Background: hard holders at the ends of air tubes stand on the cloth of a training glove. A piece inside the cloth has to anchor each one. Nine go into a glove, 180,000 a year.

Datum: the centre of the holder's foot.
- The cloth is 1.5 or 2 mm thick and can be pierced.
- Some feet have one pocket, 2.9 mm along the tube and 9.3 mm across, 5.8 mm deep. Others have two slots of 2.9 x 1.3 mm, 8 mm apart across the tube, through a 1.4 mm floor. One design must suit both.
- The tube pushes along its length with 16 N, up to 15.5 mm above the inside of the cloth, and tries to tip the holder.
- At fingertips the piece fills the nose of a cloth pocket, which is bonded round it: 15 mm wide inside, ending 8.75 mm ahead of the datum, with 7 mm corners.
- A finger lies directly against it.

Tipping decides the size: 16 N x 15.5 mm is 0.25 N m. On a plate 17.5 mm long, with the pressure gathered toward its ends about 12 mm apart, that becomes some 20 N on the cloth and finger. A plate as short as the foot would more than double it.

The length also puts the front edge 8.75 mm ahead of the centre, right at the pocket's nose. The width is 15.2 mm, so the cloth is drawn snug round the rim for bonding, and the corners are 7 mm to match. The plate is only 1 mm thick, because the finger feels it. A square rim on the finger's side would dig in under those 20 N, so that edge is rounded by 0.5 mm all round. The other half of the rim's height stays upright for the pocket's bond.

Two prongs of 2.8 x 1.2 mm, 8 mm apart, fit both the slots and the ends of the single pocket. They are 5 mm tall: through 2 mm cloth, 3 mm is left to cement. Their ends narrow to 2.3 x 0.7 mm, which leads them in but is too blunt to pierce the cloth surely, so two slits 2.8 mm long are punched in it first, 8 mm apart.

Injection-moulded ABS makes plate and prongs in one shot and cements well.

CAD program (FreeCAD, mm):

```python
"""Long stud plate.

The origin lies on the inside of the cloth, 1.5 or 2 mm (the cloth's thickness) under the centre of the holder's foot.
X runs along the tube, and Z up through the cloth into the foot.
"""

import math

import FreeCAD as App
import Part
from FreeCAD import Vector

SEAT_PLAY = 0.1
PLATE = 1
LONG_PLATE_SIZE = (17.5, 15.2, 7)
RIM_R = 0.5  # on the finger's side
PRONG_L = 2.8
PRONG_W = 1.2
PRONG_H = 5
PRONG_POINT = 1.2
PRONG_PITCH = 8
DRAFT, PIN_DRAFT, NOTCH_R = 1, 0.6, 0.3


def draft(depth):
    """What a prong loses of its length and of its width over that height."""
    return 2 * depth * math.tan(math.radians(PIN_DRAFT))


def rounded_rectangle(length, width, radius, centre):
    """A horizontal wire with rounded corners around that centre."""
    x, y = length / 2, width / 2
    a, b = x - radius, y - radius
    up = Vector(0, 0, 1)
    return Part.Wire([
        Part.makeLine(centre + Vector(-a, -y, 0), centre + Vector(a, -y, 0)),
        Part.makeCircle(radius, centre + Vector(a, -b, 0), up, 270, 360),
        Part.makeLine(centre + Vector(x, -b, 0), centre + Vector(x, b, 0)),
        Part.makeCircle(radius, centre + Vector(a, b, 0), up, 0, 90),
        Part.makeLine(centre + Vector(a, y, 0), centre + Vector(-a, y, 0)),
        Part.makeCircle(radius, centre + Vector(-a, b, 0), up, 90, 180),
        Part.makeLine(centre + Vector(-x, b, 0), centre + Vector(-x, -b, 0)),
        Part.makeCircle(radius, centre + Vector(-a, -b, 0), up, 180, 270),
    ])


size = LONG_PLATE_SIZE
length, width, corner_r = size

inset = PLATE * math.tan(math.radians(5 * DRAFT))
plate = Part.makeLoft([
    rounded_rectangle(length - 2 * inset, width - 2 * inset, corner_r - inset, Vector(0, 0, -PLATE)),
    rounded_rectangle(length, width, corner_r, Vector(0, 0, 0)),
], True, True)
rim = [e for e in plate.Edges if e.CenterOfMass.z < -PLATE + 0.01]
plate = plate.makeFillet(RIM_R, rim)

prongs = []
for side in (1, -1):
    sections = []
    for z, loss in ((0, 0), (PRONG_H - PRONG_POINT, draft(PRONG_H - PRONG_POINT)), (PRONG_H, PRONG_W / 2 - SEAT_PLAY)):
        centre = Vector(0, side * PRONG_PITCH / 2, z)
        sections.append(rounded_rectangle(PRONG_L - loss, PRONG_W - loss, NOTCH_R, centre))
    prongs.append(Part.makeLoft(sections, True, True))

result = plate.fuse(prongs).removeSplitter()
Part.show(result)
```
